Eight two-part clamps grip the rotor booms of a 55 kg drone, and this is the lower half that all of them share; 480 are needed a year. The boom is a carbon tube, 50 mm outside with a 1 mm wall, which may not be drilled. The upper halves, the shortest of them 24 mm long, have two M5 threads 66 mm apart across the boom, and their faces end 0.5 mm above the boom's axis. In the worst case one rotor pushes alone with 230 N, 0.92 m from the nearer of two clamps 150 mm apart, and the boom then pulls on the far lower half with 1.4 kN. Rain and engine vibration are normal.

The tube's wall is thin, so the grip has to be spread round it. I mill a half shell with a 50 mm bore from 7075-T6 plate and anodise it. One profile, 24 mm long, fits even the shortest counterpart.

Its faces stop 0.5 mm below the axis. With the upper half that leaves a 1 mm gap, so the screws always close on the tube. The ears are 11.5 mm thick and 80 mm across, with 5.5 mm holes 66 mm apart.

Outside, the profile follows the bore in flats to save weight, down to a wall of 3.2 mm. Each side takes 700 N about 11 mm off the middle of that wall, which would bend it to some 200 MPa if the tube gave no support; 6061-T6 yields at 240 or more. But as the faces never meet, tightening the screws bends the same wall, and 6061-T6 would leave only some 140 N a side for it, too little to grip the boom. I therefore use 7075-T6, which yields at 460 or more. The screws are tightened to 0.7 N·m and no further, about 700 N each, which with the boom's pull brings the wall to some 400 MPa; threadlocker keeps them from shaking loose. The screws alone hold the wall at some 200 MPa, in the rain too, so I cut the profile flat from the plate, with the boom's axis through the plate's thickness: pulled through its thickness, 7075-T6 can crack in the wet at a steady 50 MPa or so, while in its plane it bears some 300. A 6.5 mm fillet leads each ear into the shell.

The model, in FreeCAD:

```python
"""Boom cap, drawn upside down: z runs along the boom's axis, and y points down from it."""
# Cut flat from 7075-T6 plate, with z through the plate's thickness; its M5 screws are tightened to 0.7 N m and no further

import math
import FreeCAD as App
import Part
from FreeCAD import Vector

Y = Vector(0, 1, 0)
SIDES = (1, -1)
CLEAR = {2.2: 2.5, 3: 3.4, 4: 4.5, 5: 5.5, 6: 6.6}  # clearance holes
BOOM_D = 50
CLAMP_HALF = 40
CLAMP_PITCH = 66
CLAMP_GAP = 0.5
CLAMP_EAR = 12
CAP_LONG = 24


def drill(body, holes):
    return body.cut([Part.makeCylinder(d / 2, depth + 1, Vector(*at) - way, way) for at, way, d, depth in holes])


def cradle(outline, long):
    """Half a boom clamp: the right side of its outline above the ear, mirrored; the boom runs along z."""
    right = [(CLAMP_HALF, CLAMP_GAP), (CLAMP_HALF, CLAMP_EAR), *outline]
    points = [Vector(x, y, -long / 2) for x, y in right + [(-x, y) for x, y in reversed(right)]]
    body = Part.Face(Part.makePolygon(points + points[:1])).extrude(Vector(0, 0, long))
    hollow = [b for a, b, c in zip(right, right[1:], right[2:]) if (b[0] - a[0]) * (c[1] - b[1]) < (b[1] - a[1]) * (c[0] - b[0])]
    corners = [
        e for e in body.Edges
        if abs(e.CenterOfMass.z) < 0.01
        and any(math.dist((abs(e.CenterOfMass.x), e.CenterOfMass.y), p) < 0.01 for p in hollow)
    ]
    body = body.makeFillet(6.5, corners)
    return body.cut(Part.makeCylinder(BOOM_D / 2, long + 2, Vector(0, 0, -long / 2 - 1)))


def clamp_holes(d):
    return [((side * CLAMP_PITCH / 2, CLAMP_GAP, 0), Y, d, CLAMP_EAR + 1) for side in SIDES]


SHOULDER = (26, CLAMP_EAR)
CAP_TOP = 29

cap = cradle([SHOULDER, (19, 22), (7, CAP_TOP)], CAP_LONG)
cap = drill(cap, clamp_holes(CLEAR[5]))

result = cap
Part.show(result)
```
